This is the 70 mm body of a hollow robot joint actuator, 2,000 a year, used indoors and holding 34 N m by friction under M3 screws of 3.9 kN. Measured forward from its rear face, it takes a 65.9 mm cover (0 to 2.7), sockets and a board edge 24.4 mm wide showing through the side at 90° (2.7 to 9.3), a bearing seat against a face at 17.2 (64 mm flange, 48.78 mm spigot, three M2.5 on a 57 mm circle at 75°, 175° and 292°, 2 mm spring pin at 195°), a bonded 50 mm stator (23.5 to 31.5), a 52.98 mm sealing plate (33.5 to 36.45), and a 70 mm gear flange at 36.5 with eight M3 on a 64 mm circle, every 45° from 32°, entering 8.5 mm. The stator goes in from the front with a 9 mm wide bundle of leads at 348°, which then runs rearward along the wall.

Stator, plate and bearing seat must share one axis, so the housing is turned from 7075-T6 bar with the stator seat and both pilots cut in one chucking. That alloy also suits the loaded M3 threads.

The stator seat is 50.05 mm, which leaves a bond gap, and ends at a shoulder where the bore narrows to 48.8 mm. The rear bore is 66 mm, leaving a 2 mm wall round the boards. A 25 × 7.8 mm window with 1 mm corners clears the sockets.

The leads get a 12 mm wide way ahead of the 17.2 mm face. A channel 1.2 mm deeper than the stator seat continues it to the front, so the stator slides in with its leads attached.

Eight curved pockets, 10 mm deep, lie between the M3 holes and take out about 19 g. They leave 1.6 mm to the outside and 1.5 mm to the plate's recess. The outside is anodised black.

The model, in build123d:

```python
"""Motor housing."""

import math
from build123d import *

BODY_D = 70
EDGE = 0.2  # break on edges and at seams
LEAD = 0.3  # lead-in of pilots and seats
CAP_M3 = (0.5, 5.5, 3, 2.5)  # ISO 4762, class 12.9, tightened to 2 N m
BUTTON_M25 = (0.45, 4.7, 1.4, 1.5)  # ISO 7380
M3 = 3
M25 = 2.5
DOWEL_D = 2
HOUSING_L = 36.5
FIXED_PCD = 64
GEAR_SCREW_ANGLES = [45 + 90 * k for k in range(4)]
FIXED_HOLE_ANGLES = [90 * k for k in range(4)]
PORT_TURN = 13  # degrees from the M3 hole at 77° to the middle of the window at 90°
WINDOW_W, WINDOW_Z, WINDOW_H = 25, 2, 7.8
WINDOW_R = 1  # round corners
STATOR_D = 50
STATOR_Z = 23.5
STATOR_BOND = 0.05  # with H7, the bonded seat that the motor's maker asks for
REAR_BORE, HOUSING_STEP_Z, SEAT_PILOT_D = 66, 17.2, 48.8
PLATE_D, PLATE_DEPTH = 53, 3
POCKET_R, POCKET_W, POCKET_ARC, POCKET_DEPTH = 30.7, 5.4, 22, 10
HOUSING_THREAD, SEAT_THREAD, DOWEL_DEPTH = 9.5, 5, 7
LEAD_WAY_ANGLE, LEAD_WAY_W, LEAD_WAY_R, LEAD_WAY_OUT, LEAD_WAY_DEPTH = 348, 12, 3.5, 32.5, 5.5
CHANNEL_OUT = 26.2  # the leads ride in this channel as the stator goes in
LEAD_WAY_END = HOUSING_STEP_Z + LEAD_WAY_DEPTH
BOLT_ANGLES = sorted(a - PORT_TURN for a in GEAR_SCREW_ANGLES + FIXED_HOLE_ANGLES)
POCKET_ANGLES = [a + 180 / len(BOLT_ANGLES) for a in BOLT_ANGLES]
PLATE_Z = HOUSING_L - PLATE_DEPTH
SEAT_PCD, SEAT_SCREW_ANGLES, DOWEL_ANGLE = 57, [75, 175, 292], 195
UP, DOWN = (Align.CENTER, Align.CENTER, Align.MIN), (Align.CENTER, Align.CENTER, Align.MAX)


def polar(pcd, angles):
    return [(pcd / 2 * math.cos(math.radians(a)), pcd / 2 * math.sin(math.radians(a))) for a in angles]


def chamfered(corners):
    """The points (diameter, z) of a closed half section, whose corners may carry a chamfer as a third number."""
    points = []
    for before, (d, z, *size), after in zip(corners[-1:] + corners, corners, corners[1:] + corners[:1]):
        if not size:
            points.append((d, z))
            continue
        for other in (before, after):
            dr, dz = (other[0] - d) / 2, other[1] - z
            share = size[0] / math.hypot(dr, dz)
            points.append((d + 2 * dr * share, z + dz * share))
    return points


def half_section(corners):
    with BuildSketch(Plane.XZ) as sketch:
        with BuildLine():
            Polyline([(d / 2, z) for d, z in chamfered(corners)], close=True)
        make_face()
    return sketch.sketch


HOUSING_SECTION = [
    (REAR_BORE, 0, LEAD), (BODY_D, 0, EDGE), (BODY_D, HOUSING_L, EDGE),
    (PLATE_D, HOUSING_L, LEAD), (PLATE_D, PLATE_Z),
    (STATOR_D + STATOR_BOND, PLATE_Z, LEAD), (STATOR_D + STATOR_BOND, STATOR_Z),
    (SEAT_PILOT_D, STATOR_Z), (SEAT_PILOT_D, HOUSING_STEP_Z, LEAD), (REAR_BORE, HOUSING_STEP_Z)]


def lead_way(z, inner, outer):
    """The way for the motor leads, between two distances from the axis."""
    with BuildSketch(Plane.XY.offset(z)) as sketch:
        with Locations(Rot(0, 0, LEAD_WAY_ANGLE) * Pos((inner + outer) / 2, 0)):
            RectangleRounded(outer - inner, LEAD_WAY_W, LEAD_WAY_R)
    return sketch.sketch


with BuildPart() as housing:
    revolve(half_section(HOUSING_SECTION), Axis.Z)
    with BuildSketch(Plane.XZ):  # window for the sockets
        with Locations((0, WINDOW_Z + WINDOW_H / 2)):
            RectangleRounded(WINDOW_W, WINDOW_H, WINDOW_R)
    extrude(amount=-BODY_D, mode=Mode.SUBTRACT)
    with BuildSketch(Plane.XY.offset(HOUSING_L)):  # pockets between the screws
        for angle in POCKET_ANGLES:
            SlotArc(Edge.make_circle(POCKET_R, start_angle=angle - POCKET_ARC / 2, end_angle=angle + POCKET_ARC / 2), POCKET_W)
    extrude(amount=-POCKET_DEPTH, mode=Mode.SUBTRACT)
    extrude(lead_way(HOUSING_STEP_Z, 0, LEAD_WAY_OUT), LEAD_WAY_DEPTH, mode=Mode.SUBTRACT)
    extrude(lead_way(LEAD_WAY_END, 0, CHANNEL_OUT), HOUSING_L - LEAD_WAY_END, mode=Mode.SUBTRACT)  # on through the stator's shoulder and seat
    with Locations([(x, y, HOUSING_L) for x, y in polar(FIXED_PCD, BOLT_ANGLES)]):  # M3 for the gear screws and the fixed link
        Cylinder(M3 / 2, HOUSING_THREAD + 2 * CAP_M3[0], align=DOWN, mode=Mode.SUBTRACT)
    with Locations([(x, y, HOUSING_STEP_Z) for x, y in polar(SEAT_PCD, SEAT_SCREW_ANGLES)]):
        Cylinder(M25 / 2, SEAT_THREAD + 2 * BUTTON_M25[0], align=UP, mode=Mode.SUBTRACT)
    with Locations([(x, y, HOUSING_STEP_Z) for x, y in polar(SEAT_PCD, [DOWEL_ANGLE])]):
        Cylinder(DOWEL_D / 2, DOWEL_DEPTH + 0.5, align=UP, mode=Mode.SUBTRACT)

result = housing.part
```
